- Brings the light of three speed lamps up to the control panel of a hand-held tool.
- Datum: the circuit board's top face, where the lamps sit under the panel's holes.
- The housing's underside is 2.5 mm above the board. Three 1.8 mm holes, in a row at 6.1 mm pitch, go up through 1.875 mm of wall.
- A thin panel film lies on top of the wall, with a window over each hole; nothing may lift it.
- The part goes in before the board and has to stay in place without glue once the board is in.
- It may not press on the lamps or hold the board off its seats.
- No load; indoor use.
- 200,000 a year, from moulds that open in a straight line.

Three separate light pipes would be fiddly to place, so three pegs share one bar and go in together. The part is moulded in clear red polycarbonate, with every peg along the mould's pull.

The pegs are 1.6 mm across, 0.1 mm free all round in their holes. They rise 1.875 mm, exactly the wall, and end flush beneath the film.

The bar is 15 x 2.6 x 1 mm and lies against the housing's underside, so the guide cannot move outwards. Two feet keep it from dropping. They reach 1.3 mm below the bar and stop 0.2 mm short of the board, which therefore still seats properly. The feet stand midway between the lamps, and 1.5 mm remains under the bar for the lamps themselves.

Board and housing shut the guide in, so it needs neither glue nor clips. Some light will spread along the bar from one peg to the next; how much is to be tested.

The part in FreeCAD (millimetres):

```python
"""Light guide. Three pegs on a bar carry the lamps' light up to the film; two feet keep it up, between shell and board. Z0 is the bar's top."""

import FreeCAD as App
import Part
from FreeCAD import Vector

WALL = 2
PLAY = 0.1
PANEL_Z = 9.7
FILM_T = 0.125
LAMP_PITCH = 6.1
PEG_D, LIGHT_BAR = 1.6, (15, 2.6, 1)  # light guide
BOARD_Z = 4.2
BOARD_T = 1
BOARD_TOP = BOARD_Z + BOARD_T

length, width, thickness = LIGHT_BAR
r = width / 2
y = length / 2 - r
outline = Part.Wire([
    Part.LineSegment(Vector(r, -y, 0), Vector(r, y, 0)).toShape(),
    Part.Arc(Vector(r, y, 0), Vector(0, y + r, 0), Vector(-r, y, 0)).toShape(),
    Part.LineSegment(Vector(-r, y, 0), Vector(-r, -y, 0)).toShape(),
    Part.Arc(Vector(-r, -y, 0), Vector(0, -y - r, 0), Vector(r, -y, 0)).toShape(),
])
bar = Part.Face(outline).extrude(Vector(0, 0, -thickness))
pegs = [
    Part.makeCylinder(PEG_D / 2, WALL - FILM_T, Vector(0, i * LAMP_PITCH, 0))
    for i in (-1, 0, 1)
]
feet = [
    Part.makeCylinder(
        PEG_D / 2,
        PANEL_Z - WALL - (BOARD_TOP + 2 * PLAY),
        Vector(0, i * LAMP_PITCH, 0),
        Vector(0, 0, -1),
    )
    for i in (-0.5, 0.5)
]

result = bar.multiFuse(pegs + feet).removeSplitter()
Part.show(result)
```
